Under each motor of a crop sprayer a nozzle hangs on a short rod. The rod holds the nozzle and leads its hose.

Heights are measured down from the flange of the rod's holder:

- The holder has a round socket from 0 to 38 mm, 14.1 mm wide at the top and 14.8 mm at its mouth. The rod is glued in.
- The nozzle, 26 g, has a pinch collar of 14 mm bore that grips the last 11 mm of the rod.
- The rod's end must lie 140 to 175 mm down. Any longer, and the nozzles of the folded arms come too near the pump under the tank.
- A 6 mm hose comes from the arm's side, meets the rod's surface about 59 mm down at 27° to its axis, and plugs into the nozzle from within the rod.
- The liquid stays in the hose.
- Pesticide, rain and handling knocks; 12,000 a year.

The rod carries little more than 26 g, so a thin tube will do, and it must be hollow for the hose. I saw it from phenolic laminate tube, 14 mm outside with a 1 mm wall. It doesn't corrode and glues well into the holder. The 12 mm bore leaves the 6 mm hose free.

At 160 mm the nozzle sits in the middle of the allowed range.

The hose enters through one slot on the arm's side, centred 60 mm down. It is 7 mm wide for the 6 mm hose. At 27° the hose covers 6 / sin 27° = 13 mm of the rod's length; the slot is 26 mm long, so the hose can be threaded in and bend without rubbing on the ends. It starts 47 mm down, 9 mm clear of the socket, and ends far above the nozzle's collar, so both grip a full round tube.

Rain and spray run down the hose into the slot, and the nozzle shuts the end below. Without a way out, up to 87 mm of liquid, some 7 cm³ with pesticide in it, would stand round the hose. So the rod has a 4 mm drain hole opposite the slot, centred 146 mm down; it ends 1 mm above the nozzle's collar. The last 12 mm of liquid, 1 cm³, stay below the hole until the arm is folded; then the rod lies nearly level with the hole underneath, and they can run out.

The part in FreeCAD (millimetres):

```python
"""Spray rod."""

import FreeCAD as App
import Part
from FreeCAD import Vector

ROD_D = 14
THIN_WALL = 1
ROD_LEN = 160
ROD_SLOT_AT, ROD_SLOT = 60, (26, 7)
DRAIN_AT, DRAIN_D = 146, 4  # just above the nozzle's collar
DOWN = Vector(0, 0, -1)


def tube(d, wall, length, along=Vector(1, 0, 0)):
    outer = Part.makeCylinder(d / 2, length, Vector(0, 0, 0), along)
    bore = Part.makeCylinder(d / 2 - wall, length, Vector(0, 0, 0), along)
    return outer.cut(bore)


def slot(at, length, width, depth):
    """An upright slot cutter from a point on the YZ plane, towards -x."""
    r = width / 2
    h = length / 2 - r
    a = at + Vector(0, r, -h)
    b = at + Vector(0, r, h)
    c = at + Vector(0, -r, h)
    d = at + Vector(0, -r, -h)
    wire = Part.Wire([
        Part.LineSegment(a, b).toShape(),
        Part.Arc(b, at + Vector(0, 0, h + r), c).toShape(),
        Part.LineSegment(c, d).toShape(),
        Part.Arc(d, at + Vector(0, 0, -h - r), a).toShape(),
    ])
    return Part.Face(wire).extrude(Vector(-depth, 0, 0))


piece = tube(ROD_D, THIN_WALL, ROD_LEN, DOWN)
piece = piece.cut(slot(Vector(0, 0, -ROD_SLOT_AT), *ROD_SLOT, ROD_D))
drain = Part.makeCylinder(DRAIN_D / 2, ROD_D, Vector(0, 0, -DRAIN_AT), Vector(1, 0, 0))
piece = piece.cut(drain)  # opposite the slot, underneath when the arm is folded

result = piece
Part.show(result)
```
